We need the tail closure of an oil-filled electric thruster, 48 a year. Call the housing's tail face z = 0, positive into the housing.

The housing is 100 across with an 86 bore and four M4 threads on a 93 circle. The cap carries the shaft's tail bearing, 17 × 40 × 12, which starts at z 6 with a 0.3 shim behind it. The motor's windings begin at z 22.5.

Outside, a flat bracket lies at z −18 and holds the thruster by four M8 screws on a 60 circle. It has a 34 hole in the middle for a screw-in oil compensator and a 25 opening, 30 off centre and midway between two screws, for the motor's connector. Both screw in with 7/16-20 UNF and seal on a flat face. An earth lead ends inside.

Thrust is 300 N either way and motor torque peaks at 13 N m. Oil inside at half a bar above the sea.

The cap closes the oil, holds a bearing and carries the whole thruster, so its diameters must run true to each other. It is turned from 6061-T6, then drilled and tapped on the mill. With the oil at sea pressure, aluminium is strong enough, and anodising protects it.

An 85.95 mm spigot enters the bore by 14 mm and carries a 3 mm O-ring at 20 per cent squeeze. The bearing sits in a collar 48 across that ends at z 18, 4.5 mm short of the windings.

Outside the 10 mm flange, a boss of 84 reaches the bracket. Its depth gives the M8 threads 18 mm of length, and the drill still stops 11 mm short of the oil. The boss also leaves the heads of the four M4 screws free. Both ports are drilled through from its flat face, and an M4 thread inside takes the earth lug. Anodising insulates, and a cap anodised all over could leave the motor's metal housing without an earth. So the earth lug's thread, with a spot 10 mm across round it, and the seats under the heads of the four M4 screws, 7 mm across, are masked before the cap is anodised. The screws carry the earth on to the housing through its four threads, which the housing's designer is asked to keep bare as well. With three screws tight, a meter from the earth lead to the fourth thread must show 0.1 ohm at most.

The screws' seats and threads lie outside the O-ring, where bare aluminium corrodes against stainless screws. As the cap goes on, waterproof grease fills the flange's four holes and the gap outside the O-ring, which leaves little air for the sea to press the sealant into. Once the screws are tight and the outside is wiped clean, sealant covers their heads and the joint between flange and housing. Both are renewed whenever the cap comes off.

The model, in OpenSCAD:

```openscad
// Thruster cap.

$fn = 96;
eps = 0.01;

PITCH = [[4, 0.7], [8, 1.25]];  // thread size, pitch
CLEAR = 4.5;  // M4
PORT = 11.11;  // 7/16-20 UNF ports of bulkhead connectors, which seal on the flat round them
PORT_DEPTH = 14;
PORT_BORE = 9.8;
PILOT_PLAY = 0.05;
TIGHT = 0.012;
SHIM = 0.3;  // chosen at assembly to set a bearing pair's end play
SIDES = [-1, 1];
TH_D = 100;
TH_CAP_BORE = 86;
TH_CAP_T = 10;
TH_BOSS = [84, 18];
TH_CAP_PCD = 93;
TH_MOUNT_PCD = 60;
TH_BEARING = [17, 40, 12];
TH_BEARING_Z = 6;

spigot = TH_CAP_BORE - PILOT_PLAY;
seat = TH_BEARING_Z;

// Places on a bolt circle; flipped ones look toward -z.
module ring_of(pcd, count, z = 0, start = 0, flip = false) {
    for (k = [0 : count - 1])
        rotate([0, 0, start + 360 * k / count])
            translate([pcd / 2, 0, z])
                rotate([flip ? 180 : 0, 0, 0])
                    children();
}

// The section of a round piece from [diameter, z] corners; a third number chamfers that corner.
function half_section(corners) =
    let (n = len(corners), spots = [for (c = corners) [c[0] / 2, c[1]]])
    [for (k = [0 : n - 1])
        each (len(corners[k]) > 2
            ? [for (way = SIDES)
                let (edge = spots[(k + way + n) % n] - spots[k])
                spots[k] + edge / norm(edge) * corners[k][2]]
            : [spots[k]])];

// Hole along -z.
module hole(d, depth) {
    translate([0, 0, -depth])
        cylinder(d = d, h = depth + eps);
}

// Blind thread, with the tap drill running on past it.
module tapped(size, depth) {
    pitch = lookup(size, PITCH);
    hole(size, depth);
    hole(round((size - pitch) * 10) / 10, depth + 2.5 * pitch);
}

// Connector's thread, with the wires' way running on to that depth.
module port(depth) {
    hole(PORT, PORT_DEPTH);
    hole(PORT_BORE, depth);
}

// Corners of an O-ring groove in a spigot of diameter d, z rising: 20% squeeze.
function ring_groove(d, z, cord) = [
    [d, z - 0.65 * cord],
    [d - 1.6 * cord + PILOT_PLAY, z - 0.65 * cord],
    [d - 1.6 * cord + PILOT_PLAY, z + 0.65 * cord],
    [d, z + 0.65 * cord]
];

module body() {
    rotate_extrude($fn = 192)
        polygon(half_section([
            [0, -TH_BOSS[1]],
            [TH_BOSS[0], -TH_BOSS[1], 0.5],
            [TH_BOSS[0], -TH_CAP_T],
            [TH_D, -TH_CAP_T, 0.5],
            [TH_D, 0],
            [spigot, 0],
            each ring_groove(spigot, 7, 3),
            [spigot, 14, 1],
            [48, 14],
            [48, seat + TH_BEARING[2], 0.5],
            [TH_BEARING[1] - TIGHT, seat + TH_BEARING[2], 0.5],
            [TH_BEARING[1] - TIGHT, seat - SHIM],
            [TH_BEARING[1] - 5, seat - SHIM],
            [TH_BEARING[1] - 5, seat - 3],
            [0, seat - 3]
        ]));
}

difference() {
    body();

    // seats of 7 under the heads masked too: the screws earth the housing
    ring_of(TH_CAP_PCD, 4, -TH_CAP_T, 22.5, true)
        hole(CLEAR, TH_CAP_T + eps);

    // mount
    ring_of(TH_MOUNT_PCD, 4, -TH_BOSS[1], 45, true)
        tapped(8, 18);

    // connector port
    ring_of(TH_MOUNT_PCD, 1, -TH_BOSS[1], 0, true)
        port(TH_BOSS[1] + 14 + eps);

    // oil port
    translate([0, 0, -TH_BOSS[1]])
        rotate([180, 0, 0])
            port(TH_BOSS[1] + 14);

    // earth, masked before anodising: the thread and a spot of 10 round it
    translate([0, 35, 14])
        tapped(4, 9);
}
```
